This is the front cross piece of a welded frame for a field robot, and it holds the bumper. Measured from the robot's centre line, right positive, it runs from -216 mm, flush with the outer face of the 6 mm axle plate welded to it there, to the side of a lengthwise tube at 338 mm; two more lengthwise tubes butt against its rear face at ±110 mm. All of them are 30 mm square and lie level with it. Three vertical M6 bumper bolts cross it at -192, 192 and 322 mm, each in a welded steel sleeve 10 mm across. A post struck at the bumper's right tip, 586 mm out, pushes rearward with 320 N. It works outdoors in rain; 300 are needed a year.

The neighbours set the length, 338 + 216 = 554 mm, and the level joints call for the same 30 mm square section. I take S235 tube with 1.5 mm walls, sawn square at both ends, since it welds easily and needs no tooling. Bare, it would rust in the rain, so it is painted after welding, and a plug closes its open left end.

If only the two right-hand bolts work, the struck tip loads them with 970 N rearward and 650 N forward. The second bends the span between the tubes at 110 and 338 mm with about 34 N m. On roughly 1,450 mm³ that is 24 MPa, so a thicker wall gains nothing.

Thin walls would cave in under a clamped bolt. The three holes are therefore 10.2 mm, right through, to take the sleeves. From the middle of the tube they lie at -253, 131 and 261 mm.

CAD program (CadQuery, mm):

```python
"""Front member."""

import cadquery as cq

TUBE, TUBE_WALL, TUBE_R = 30, 1.5, 3
REAR_RAIL_X = 195
OUTRIGGER_X = 353
PLATE_T = 6
AXLE_PLATE_X = REAR_RAIL_X + TUBE / 2 + PLATE_T  # its outer face
SLEEVE_HOLE = 10.2
FRONT_BOLT_X = (-192, 192, 322)


def tube(length):
    """Square tube along x about the origin."""
    bore = TUBE - 2 * TUBE_WALL
    inside = cq.Workplane("XY").box(length, bore, bore).edges("|X").fillet(TUBE_R - TUBE_WALL)
    return cq.Workplane("XY").box(length, TUBE, TUBE).edges("|X").fillet(TUBE_R).cut(inside)


FRONT_MEMBER_X = (-AXLE_PLATE_X, OUTRIGGER_X - TUBE / 2)
FRONT_MEMBER, FRONT_MEMBER_HOLES = FRONT_MEMBER_X[1] - FRONT_MEMBER_X[0], [x - sum(FRONT_MEMBER_X) / 2 for x in FRONT_BOLT_X]
length = FRONT_MEMBER
holes = FRONT_MEMBER_HOLES

result = (
    tube(length)
    .copyWorkplane(cq.Workplane("XY", origin=(0, 0, TUBE / 2)))
    .pushPoints([(x, 0) for x in holes])
    .hole(SLEEVE_HOLE, TUBE)
)
```
